This bush guides an upright steel post, ground to 29.8 mm, that moves 60 mm up and down at 10 mm/s with a lifting deck. It is pressed into the top of an aluminium housing of 52 mm outside diameter, whose seat is 38 mm wide and 61 mm deep. Four such guides work in parallel under plates that bend slightly under load, so the post should keep between 0.1 and 0.2 mm of play once the bush is in. With the deck raised, a hard stop pushes the post sideways with 1.1 kN, 80 mm above the housing's top. Lowered, the deck stops 15 mm above the housing. Dusty indoor air. The yearly need is 1,200.

A slow, short stroke with side load suits a plain bronze bush, and a long one, because the push acts well above it. The sleeve is 60 mm long and a 4 mm flange adds to the guiding length. About the middle of the bush the moment is 1.1 kN x 108 mm = 119 Nm. Spread over 30 x 64 mm this gives about 6 MPa at the upper edge, which is modest for phosphor bronze.

The sleeve is 0.07 mm larger than its seat. Pressing it in closes the bore by 0.03 to 0.04, so a 30 mm bore leaves about 0.16 mm round the post. The 46 mm flange rests on the housing and stops the bush from being pushed down.

It is turned from cast tube, which wastes less metal than solid bar, though over half of the tube still becomes chips, as the sleeve is cut down from the flange's 46 mm. Sleeve and bore are cut in one chucking and so run true to each other. The sleeve's end and the bore's top are chamfered 0.5 mm.

The model, in CadQuery:

```python
"""Post bush."""

import cadquery as cq

LEAD_IN = 0.5
BUSH_PRESS = 0.07
POST_D = 30
POST_BUSH_D, POST_BUSH_L, POST_BUSH_FLANGE, POST_BUSH_LIP = 38, 60, 46, 4

inside = POST_D
outside = POST_BUSH_D
length = POST_BUSH_L
flange = POST_BUSH_FLANGE
lip = POST_BUSH_LIP

bush = (
    cq.Workplane("XY")
    .workplane(offset=-length)
    .circle((outside + BUSH_PRESS) / 2)
    .extrude(length)
    .faces("<Z")
    .edges()
    .chamfer(LEAD_IN)
)

bush = (
    bush.union(cq.Workplane("XY").circle(flange / 2).extrude(lip))
    .faces(">Z")
    .workplane(origin=(0, 0, lip))
    .hole(inside)
    .faces(">Z")
    .edges(cq.selectors.RadiusNthSelector(0))
    .chamfer(LEAD_IN)
)

result = bush
```
